Two infrared lamps and a receiver look out of the robot's chest. The receiver must see only the echo from a child's hand, and no light straight from the lamps.

Datum: front face of the chest board, midway between its two 2.6 mm screws at x ±19. The screws run on into bosses of the shell, which end 1.4 mm ahead of the board.

The lamps sit at (±10, 1.1). Each is 5 mm thick with a 5.8 mm flange, which lies 2.7 to 3.7 mm ahead of the board; its tip is at 11.3 mm. The receiver's lens, 4 mm wide, is at (0, 3.6). Its body is 5 mm wide, reaches 2.5 mm above and 4.5 mm below the lens centre, and has its face 8.8 mm ahead. Its leads turn back to the board 5.7 mm below the lens.

The shell has holes of 7.8 mm for the lamps and 9.0 mm for the receiver. Its skin lies about 12 mm ahead of the board. Annual quantity 100,000.

Stray light can pass inside the chest as well as outside, so each lamp needs a closed sleeve and the receiver a pocket of its own. I join all three on one plate, which saves handling and fixes their spacing.

The plate is 1.4 mm thick, just what the board and the shell's bosses leave, and the board's screws clamp it. The lamp sleeves are 7.5 mm outside and 5.2 mm inside at a shoulder 4 mm ahead of the board. Behind the shoulder the bore widens to 6 mm for the flange. The sleeve ends 1.2 mm beyond the lamp's tip, which shades the receiver from the side.

The receiver's pocket is 6.6 by 9.4 mm, tall enough for its bent leads, with walls of about 1.2 mm. A 6.2 mm opening lies before the lens.

Black ABS is opaque enough at this thickness if carbon black colours it, to be confirmed at the lamps' wavelength, 940 nm; many black dyes let infrared through. Everything draws fore and aft, so a simple injection mould will do.

The part in CadQuery (millimetres):

```python
"""Chest ports. Forward is -y and up is +z; the datum, on the board's front face midway between its screws, lies at (0, -25, 110)."""

import math
import cadquery as cq

DRAFT = 0.7  # degrees, on bosses, ribs and pockets
GAP = 0.1  # between mouldings that meet
BIG = dict(d=2.6, long=8, head=4.9, high=2.16, pilot=2.1, clear=2.9, boss=5.4)
PORTS = [(-10, 111.1, 7.6, 5.3, -37.5), (0, 113.6, 8.8, 6.3, -38.2), (10, 111.1, 7.6, 5.3, -37.5)]  # x, z, outside, bore, front
PORT_SHOULDER = -29
RECEIVER_Y = -33.8
RECEIVER_POCKET = (6.4, 9.2, 111.9)  # width, height, middle
CHEST_SCREWS, CHEST_SEAT = [(19, 110), (-19, 110)], -26.4
CHEST_BOARD_Y = -25
FORE = (0, -1, 0)
AFT = (0, 1, 0)


def boss(tip, way, d, long, draft=DRAFT):
    """A round post that grows from its tip toward its root."""
    return cq.Solid.makeCone(d / 2, d / 2 + long * math.tan(math.radians(draft)), long, cq.Vector(*tip), cq.Vector(*way))


def pad(origin, w, h, r, long, draft=DRAFT):
    """A rounded block that narrows away from its plane."""
    outline = cq.Sketch().rect(w, h).vertices().fillet(r)
    return cq.Workplane("XZ", origin=origin).placeSketch(outline).extrude(long, taper=draft)


def both_sides(half):
    return half + [(-x, v) for x, v in half[::-1] if x]


def receiver_pocket(grow=0.0):
    wide, high, middle = RECEIVER_POCKET
    return pad((0, CHEST_BOARD_Y, middle), wide + 0.2 + 2 * grow, high + 0.2 + 2 * grow, 0.4 + grow, CHEST_BOARD_Y - RECEIVER_Y + GAP + grow)


# the plate that the board's screws clamp
ports = (
    cq.Workplane("XZ", origin=(0, CHEST_BOARD_Y, 0))
    .polyline(both_sides([(13.5, 105.9), (22, 107), (22, 113), (13.5, 116), (3.5, 119)]))
    .close()
    .pushPoints(CHEST_SCREWS)
    .circle(BIG["clear"] / 2)
    .extrude(CHEST_BOARD_Y - CHEST_SEAT)
)
for x, z, outside, _, front in PORTS:
    ports = ports.union(boss((x, front, z), AFT, outside - 0.1, CHEST_SEAT - front))

# a stepped seat for each lamp, and a pocket that holds the receiver close behind its port
for x, z, outside, inside, _ in PORTS[::2]:
    ports = (
        ports.union(boss((x, PORT_SHOULDER - 1.5, z), AFT, outside + 0.8, CHEST_SEAT - PORT_SHOULDER + 1.5))
        .cut(boss((x, PORT_SHOULDER, z), FORE, inside - 0.1, 12))
        .cut(boss((x, PORT_SHOULDER, z), AFT, inside + 0.75, 5))
    )
ports = (
    ports.union(receiver_pocket(1.2))
    .cut(receiver_pocket())
    .cut(boss((0, RECEIVER_Y, PORTS[1][1]), FORE, PORTS[1][3] - 0.1, 6))
)

result = ports
```
